A floor-scrubbing robot has plastic side skirts that pull off by hand. Each is held by two magnets, and each magnet needs a steel face fixed to the chassis. Please design that stay.

Measure x outward from the machine's centre plane, z up from the floor, and y from the skirt's middle.

- The chassis is a steel plate with its underside at z = 193 and its edge at x = 265.
- The magnet is 15 mm across, centred at y = 88, z = 112. Its face lies in a leaning plane: x = 288.8 at z = 100 and 286.8 at z = 178.
- A rib in the skirt, with its face at about y = 100.5, locates the skirt fore and aft against the stay.
- A brush deck rises to z = 115 inside x = 255.

The magnet lets go at about 40 N. Dirty water splashes the area. We need 6,000 a year.

The magnet's face hangs 81 mm below the plate and 24 mm outside its edge, so the stay has to reach down and out. I make it an angle from 2 mm mild steel, laser cut and bent once, then welded end on under the plate and powder coated.

The web is 38 mm long at the weld, from x = 226 to 264, so it stays on the plate. It narrows to 8 mm at its foot, which keeps it outside the deck's room. At the weld, 40 N × 81 mm on 2 × 38²/6 = 481 mm³ gives 7 MPa.

The bent flange follows the magnet's leaning plane, so the magnet sits flat. It is 24 mm wide, from y = 76 to 100. Its flat part covers the magnet, with 4.5 mm to spare at the free edge and none at the bend, and the skirt's rib keeps about half a millimetre of play. It runs from z = 100 to 178.

The part in CadQuery (millimetres):

```python
"""Skirt stay. An angle, welded end on under the floor plate; its flange faces the skirt's magnet. x runs outward and y upward, from the brief's centre plane and floor; z = 0 is the web's face at the brief's y = 100, and z runs toward the skirt's middle."""

import math
import cadquery as cq

WALL = 3
BASE_TOP = 200
BASE_DRAFT = 1.5
SKIRT_TOP = 205
SKIRT_X = 298
SKIRT_STAY_X = (226, 264)
SKIRT_STAY_Z = (100, 178)
SKIRT_STAY_WIDE = 24
FLOOR_Z, FLOOR_T = BASE_TOP - WALL, 4
UNDER = FLOOR_Z - FLOOR_T
MAST_T = 2
MAST_R = 2.5
MAGNET = (15, 4)


def tan(degrees):
    return math.tan(math.radians(degrees))


def flange(start, end, thick, radius, leg):
    """A square bend and its leg, folded up on the edge of a plate that lies on XY, from start to end."""
    a, b = cq.Vector(*start), cq.Vector(*end)
    along = (b - a).normalized()
    out = along.cross(cq.Vector(0, 0, 1))
    section = cq.Plane(origin=a + cq.Vector(0, 0, thick + radius), xDir=out, normal=along * -1)
    outer, mid = radius + thick, math.sqrt(0.5)
    return (
        cq.Workplane(section)
        .moveTo(0, -outer)
        .threePointArc((outer * mid, -outer * mid), (outer, 0))
        .lineTo(outer, leg)
        .lineTo(radius, leg)
        .lineTo(radius, 0)
        .threePointArc((radius * mid, -radius * mid), (0, -radius))
        .close()
        .extrude(-(b - a).Length)
    )


def skirt_wall(z):
    """x of the inside of a side skirt."""
    return SKIRT_X + 0.5 - WALL - z * tan(BASE_DRAFT) * SKIRT_TOP / (SKIRT_TOP - WALL)


low, high = [(skirt_wall(z) - MAGNET[1] - MAST_T - MAST_R, z) for z in SKIRT_STAY_Z]
stay = (
    cq.Workplane("XY")
    .polyline([(low[0] - 8, low[1]), low, high, *[(x, UNDER) for x in SKIRT_STAY_X[::-1]]])
    .close()
    .extrude(MAST_T)
    .union(flange(low, high, MAST_T, MAST_R, SKIRT_STAY_WIDE - MAST_T - MAST_R))
)

result = stay
```
